Base for a belt-driven vacuum pump and its motor; 400 a year; we have an iron foundry. Datum: floor under its middle; x towards the pump, y towards the belts; mm.

- Floor: M12 studs on 862×502, bay 1,050×750.
- Pump: feet 86×80 at x 30 and 336, y −173.5 and 186.5, soles at z 75, M16 bolts at x 9 and 357.
- Motor: axis x −251, soles at z 85, feet's inner edges 66 from the axis. Travel 35 outward, 44 inward, with stops. Its M10 studs stand in two bars 250×20×10 at y 10 and 150.
- Jack screw: 2.5 kN towards +x at x −304, y 102, z 76.
- Guard: flat plate at y 274, M8 screws at x ±110 and ±330, z 35.
- Cable grommet: 94×24 slot in 10 plate, at x −389.5, y 80.
- Earth lead from the motor: M6 screw on a pad left bare of paint, at x −356, y −60, z 67.
- Hooks lift the whole machine by it, up to 540 kg.

The base carries feet at two heights and lets the motor slide. Sand-cast iron gives deck, ribs, pads and jack lug in one piece.

It is a tray, open below, 908 x 548 mm. The deck is 10 mm thick, as the grommet needs, with ribs 11 mm and a rim 14 mm thick where they join it. Only the corners touch the floor, over about 90 mm each way. Elsewhere the rim stands 12 mm clear, so a hump in the floor can't lift it and little is milled.

Each motor pad has a T-slot 20.5 mm wide, which keeps the 20 mm bar from turning as the nuts are tightened. A strip 53 mm long in the pad's middle stands 4 mm proud. The feet's inner edges are 132 mm apart, so they stop after 132 − 53 = 79 mm, the 35 + 44 asked for.

The pump's pads rise 13 mm above the deck, which gives the M16 bolts 23 mm of thread. Holes of 25 mm in both end rims take the hooks.

The model, in CadQuery:

```python
"""Base."""

from math import radians, tan
import cadquery as cq

PUMP_X, MOTOR_X = 183, -251
BORE_Z = 275
ECCENTRIC = 25  # the shaft lies this far above the axis of the bore
SHAFT_Z = BORE_Z + ECCENTRIC
MOTOR_Z = SHAFT_Z - 83
DRAFT = 1.05
POCKET_DRAFT = 2
CAST_R = 3
BREAK = 0.5
BASE_L, BASE_W, BASE_CORNER = 908, 548, 23
DECK_Z, BOSS_Z, DECK, RIM, BASE_RIB = 62, 70, 10, 14, 11
ANCHOR_D, BOSS_D, BOSS_BLEND = 16, 45, 6
ANCHORS = [(i * (BASE_L / 2 - BASE_CORNER), j * (BASE_W / 2 - BASE_CORNER)) for i in (-1, 1) for j in (-1, 1)]
RIBS_X, RIBS_Y, RELIEF = (MOTOR_X, -50, PUMP_X), (-90, 80), 12  # ribs, and the gap under the rim
BASE_FOOT, POCKET_CORNER, PAD_CORNER = 90, 10, 8  # the rim stands on its corners
SLING_D, SLING_Y, SLING_Z = 25, 170, 32
SLING_MOUTH, ANCHOR_MOUTH = SLING_D + 3, ANCHOR_D + 2 * BREAK  # countersunk, which breaks their edges
CABLE_HOLE = 24
CABLE_SLOT = 70
BOND_AT = (MOTOR_X - 105, -60)
BOND_PAD = (26, 26)
BOND_H = 5
MOTOR_PAD, GUARD_PAD = (276, 46), (690, 10)
REAR_Y, FRONT_Y = -244, 257
BODY_MID = (FRONT_Y + REAR_Y) / 2
FOOT_SOLE = -200
FOOT_L = 80
FOOT_IN = 110
FOOT_OUT = 196
FOOT_BOLT_X = 174
FOOT_PITCH = 360
FOOT_PAD_W = 82
FOOT_Y = (BODY_MID - FOOT_PITCH / 2, BODY_MID + FOOT_PITCH / 2)
FOOT_BOLTS = [(i * FOOT_BOLT_X, y) for i in (-1, 1) for y in FOOT_Y]
FEET = [(i * (FOOT_IN + FOOT_OUT) / 2, y) for i in (-1, 1) for y in FOOT_Y]
MOTOR_H = 132
MOTOR_FEET_Y = (10, 150)
MOTOR_FOOT_IN = 66
TRAVEL = (-35, 44)  # ISO 155: the motor slides outward to take up the belts, and inward to fit them
SLIDE_STOPS, SLIDE_STOP_H = (TRAVEL[1] - MOTOR_FOOT_IN, TRAVEL[0] + MOTOR_FOOT_IN), 4  # the middle of each pad stays as cast, and stops the feet
T_THROAT, T_LIP, T_PLAY = 11, 10, 0.5  # a T-slot along each pad guides a bar that carries two studs
SLIDE_BAR = (250, 20, 10)
JACK_Y = 102
JACK_LUG, JACK_LUG_X, JACK_LUG_H = (26, 30), -40, 21  # the jack screw bears on this lug
TERMINAL_Y = 80
GLAND_X = 143
GUARD_Y = BASE_W / 2
GUARD_BOLT_PITCH, GUARD_BOLT_Z = 220, 35
GUARD_BOLTS = [(k * GUARD_BOLT_PITCH / 2, GUARD_BOLT_Z) for k in (-3, -1, 1, 3)]

UNDER_DECK, MOTOR_PAD_Z, PUMP_PAD_Z = DECK_Z - DECK, MOTOR_Z - MOTOR_H, BORE_Z + FOOT_SOLE
# each pad: its centre, the height of its top, and its size
MOTOR_PADS = [((MOTOR_X, y), MOTOR_PAD_Z + SLIDE_STOP_H, MOTOR_PAD) for y in MOTOR_FEET_Y]
MOTOR_WAYS = [(MOTOR_X + stop + i * MOTOR_PAD[0] / 4, y) for y in MOTOR_FEET_Y for i, stop in zip((-1, 1), SLIDE_STOPS)]
JACK_PAD = ((MOTOR_X + JACK_LUG_X, JACK_Y), DECK_Z + JACK_LUG_H, JACK_LUG)
PUMP_PADS = [((PUMP_X + x, y), PUMP_PAD_Z, (FOOT_PAD_W, FOOT_L)) for x, y in FEET]
PLAIN_PADS = [*PUMP_PADS, (BOND_AT, DECK_Z + BOND_H, BOND_PAD)]
CABLE_WAY = (MOTOR_X - GLAND_X + sum(TRAVEL) / 2, TERMINAL_Y, DECK_Z)


def level(z):
    """A horizontal workplane at that height."""
    return cq.Workplane("XY", origin=(0, 0, z))


def rounded(size, radius):
    """A rectangle with round corners."""
    return cq.Sketch().rect(*size).vertices().fillet(radius).reset()


def inside_corner(edge):
    """Whether the casting has a sharp hollow corner at this edge."""
    c = edge.Center()
    ceiling = abs(c.z - UNDER_DECK) < 0.01
    pad_root = abs(c.z - DECK_Z) < 0.01 and abs(c.x) < BASE_L / 2 - BASE_CORNER and abs(c.y) < BASE_W / 2 - BASE_CORNER
    guard_pad_end = abs(c.z - DECK_Z / 2) < 1 and abs(c.y - GUARD_Y) < 1.5 and abs(abs(c.x) - GUARD_PAD[0] / 2) < 2
    return ceiling or pad_root or guard_pad_end


def base_form():
    """The tray as it is cast, parted at its deck."""
    plan = rounded((BASE_L, BASE_W), BASE_CORNER)
    pockets = (  # ribbed underside
        cq.Sketch()
        .rect(BASE_L - 2 * RIM, BASE_W - 2 * RIM)
        .push(ANCHORS)
        .rect(2 * BASE_CORNER, 2 * BASE_CORNER, mode="s")
        .reset()
        .push([(x, 0) for x in RIBS_X])
        .rect(BASE_RIB, BASE_W, mode="s")
        .reset()
        .push([(RIBS_X[0] + BASE_L / 2, y) for y in RIBS_Y])
        .rect(BASE_L, BASE_RIB, mode="s")
        .reset()
        .vertices()
        .fillet(POCKET_CORNER)
        .reset()
    )
    form = level(DECK_Z).placeSketch(plan).extrude(-DECK_Z, taper=DRAFT)
    for (x, y), top, size in [*MOTOR_PADS, *PLAIN_PADS, JACK_PAD]:  # pads under motor and pump
        foot = cq.Workplane("XY", origin=(x, y, DECK_Z)).placeSketch(rounded(size, PAD_CORNER))
        form = form.union(foot.extrude(top - DECK_Z, taper=POCKET_DRAFT))
    strip = cq.Workplane("XY", origin=(0, GUARD_Y, DECK_Z)).rect(*GUARD_PAD)  # pad for the guard
    form = form.union(strip.extrude(-DECK_Z, taper=DRAFT))
    form = form.cut(level(UNDER_DECK).placeSketch(pockets).extrude(-DECK_Z, taper=-POCKET_DRAFT))
    form = form.edges().filter(inside_corner).fillet(CAST_R)
    form = form.union(anchor_bosses(plan))
    for plane, half, reach in (("XZ", BASE_L / 2 - BASE_FOOT, BASE_W), ("YZ", BASE_W / 2 - BASE_FOOT, BASE_L)):
        gap = [(-half, 0), (half, 0), (half - RELIEF, RELIEF), (RELIEF - half, RELIEF)]
        form = form.cut(cq.Workplane(plane).polyline(gap).close().extrude(reach, both=True))
    return form


def t_slot(y):
    """The section of the slot in a motor pad, as y and z."""
    under, wide, high = MOTOR_PAD_Z - T_LIP, SLIDE_BAR[1] + T_PLAY, SLIDE_BAR[2] + T_PLAY
    side = [(T_THROAT / 2, MOTOR_PAD_Z + 2 * SLIDE_STOP_H), (T_THROAT / 2, under), (wide / 2, under), (wide / 2, under - high)]
    return [*((y + half, z) for half, z in side), *((y - half, z) for half, z in reversed(side))]


def anchor_bosses(plan):
    """Each blends into the deck, and is flush with the rim on its outer sides."""
    r, lean = BOSS_D / 2, tan(radians(DRAFT))
    root, flange = r + (BOSS_Z - DECK_Z) * lean, r + 2 * BOSS_BLEND
    boss = (
        cq.Workplane("XZ")
        .polyline([(0, BOSS_Z), (r, BOSS_Z), (root, DECK_Z), (flange, DECK_Z), (flange, DECK_Z - 1), (0, DECK_Z - 1)])
        .close()
        .revolve(360, (0, 0, 0), (0, 1, 0))
        .edges(cq.selectors.RadiusNthSelector(1))
        .fillet(BOSS_BLEND)
    )
    bosses = cq.Workplane("XY").newObject([boss.val().moved(cq.Location(cq.Vector(x, y, 0))) for x, y in ANCHORS])
    return level(DECK_Z).placeSketch(plan).extrude(BOSS_Z - DECK_Z, taper=DRAFT).intersect(bosses)


base = base_form()

# the guard's pad is milled square
base = base.cut(cq.Workplane("XY", origin=(0, GUARD_Y + GUARD_PAD[1], DECK_Z / 2)).box(BASE_L, 2 * GUARD_PAD[1], 2 * DECK_Z))

base = (
    base.copyWorkplane(cq.Workplane("XY", origin=(PUMP_X, 0, PUMP_PAD_Z)))
    .pushPoints(FOOT_BOLTS)
    .hole(16, PUMP_PAD_Z - UNDER_DECK)
)

ways = level(MOTOR_PAD_Z).pushPoints(MOTOR_WAYS).rect(MOTOR_PAD[0] / 2, MOTOR_PAD[1]).extrude(SLIDE_STOP_H)
base = base.cut(ways)
for y in MOTOR_FEET_Y:
    slot = cq.Workplane("YZ", origin=(MOTOR_X, 0, 0)).polyline(t_slot(y)).close()
    base = base.cut(slot.extrude(MOTOR_PAD[0] / 2 + CAST_R, both=True))

base = base.copyWorkplane(level(BOSS_Z)).pushPoints(ANCHORS).cskHole(ANCHOR_D, ANCHOR_MOUTH, 90)

base = base.cut(cq.Workplane("XY", origin=CABLE_WAY).slot2D(CABLE_SLOT + CABLE_HOLE, CABLE_HOLE).extrude(-DECK))

base = base.copyWorkplane(level(DECK_Z + BOND_H)).pushPoints([BOND_AT]).hole(6, BOND_H + DECK)

for i in (-1, 1):
    end = cq.Plane(origin=(i * BASE_L / 2, 0, SLING_Z), xDir=(0, i, 0), normal=(i, 0, 0))
    base = (
        base.copyWorkplane(cq.Workplane(end))
        .pushPoints([(-SLING_Y, 0), (SLING_Y, 0)])
        .cskHole(SLING_D, SLING_MOUTH, 90, depth=RIM)
    )

base = (
    base.copyWorkplane(cq.Workplane("ZX", origin=(0, GUARD_Y, 0)))
    .pushPoints([(z, x) for x, z in GUARD_BOLTS])
    .hole(8, RIM)
)

result = base
```
